- Couples a lapping machine's upper plate to its central driver; an operator flips it in or out by hand.
- Datum: its 10 mm hinge pin, 155 mm from the machine's axis.
- Bracket: a fork 20.4 mm wide with a floor 10 mm below the pin, on which the arm lies in both positions, 180° apart. The fork ends 20 mm from the pin, toward the driver.
- Driver: 220 mm across, with upright slots 22.5 mm wide and 14 mm deep.
- A bought track roller, 22 mm across, runs in the slot. Its stud has 11 mm plain at 10 h7, then M10 x 1, 23 mm long in all.
- Load: 2.2 kN sideways at the roller's middle, 52 mm from the pin, if all four arms share 900 N m.
- Its own weight must keep it engaged. Slurry splashes.
- Four per machine, 160 a year.

The arm is a short bar that works sideways against the fork's cheek. I cut it from bright-drawn 20 mm square bar in stainless 304, since it is wet and handled; drawn to h11, at most 0.13 mm under size, it leaves 0.4 to 0.53 mm of play in the fork. Hot-rolled plate may be thicker than the fork is wide. It is 20 mm high as well, and round at the hinge end, so it swings over on the floor and lies flat either way.

From the pin it reaches 45 mm, to the driver's rim, and puts the roller wholly in the slot. The stud goes into the end face: 12 mm reamed to 10 H7 takes the side load on its plain part, and the M10 x 1 thread behind only holds it.

At the fork's edge the moment is 2200 x 32 = 70 N m. The bar, less the stud's hole, has 1.28 cm³, so 55 MPa. One arm taking everything would reach about 220 MPa, past the 190 MPa at which 304 may yield, so equal sharing must be checked.

These sums need both cheeks of the fork to hold the bar before the pin catches it, so the eye is drilled 10.5 mm. To reach both cheeks the bar must turn 0.4 to 0.53 mm over 30 mm, or 0.013 to 0.018 rad; the eye's 0.5 mm of play over 20 mm lets it turn 0.025 rad. A 10.1 mm eye would bind at 0.005 rad. The moment would then go through the eye, where the bar would have only 0.66 cm³, so up to 107 MPa, or 430 MPa if one arm took everything. With the loose eye, the cheek pushes the hinge end with 2200 x 32 / 30 = 2350 N, 10 mm from the pin. That is 23 N m on the 0.63 cm³ left at the eye, or 37 MPa, less than at the fork's edge. The roller may hang some 0.6 mm low, which does no harm in an upright slot.

The part in OpenSCAD (millimetres):

```openscad
// Lock arm, on its side: the origin is the middle of the hinge pin, which lies along z.
// In use y points up, and the driver lies toward -x.

$fn = 96;
eps = 0.01;

DRIVER_D = 220;
LOCK_R = 155;
LOCK_BAR = 20;
LOCK_PIN = 10;
LOCK_ROLLER_BORE = 10;
ROLLER_STUD_L = 23;
LOCK_REACH = LOCK_R - DRIVER_D / 2;
LOCK_EYE = LOCK_PIN + 0.5;  // loose, so that the fork's cheeks hold the bar before the pin does

half = LOCK_BAR / 2;

module disc(d, z0, z1) {
    translate([0, 0, z0])
        cylinder(d = d, h = z1 - z0);
}

module roller_seat() {
    rotate([0, -90, 0])
        translate([0, 0, LOCK_REACH])
            children();
}

module arm() {
    difference() {
        translate([0, 0, -half])
            linear_extrude(LOCK_BAR)
                hull() {
                    circle(r = half);
                    translate([-LOCK_REACH, -half])
                        square([LOCK_REACH, LOCK_BAR]);
                }
        disc(LOCK_EYE, -half - eps, half + eps);
        roller_seat()
            disc(LOCK_ROLLER_BORE, -(ROLLER_STUD_L + 4), eps);  // the first 12 mm reamed to 10 H7, the rest tapped M10 x 1
    }
}

arm();
```
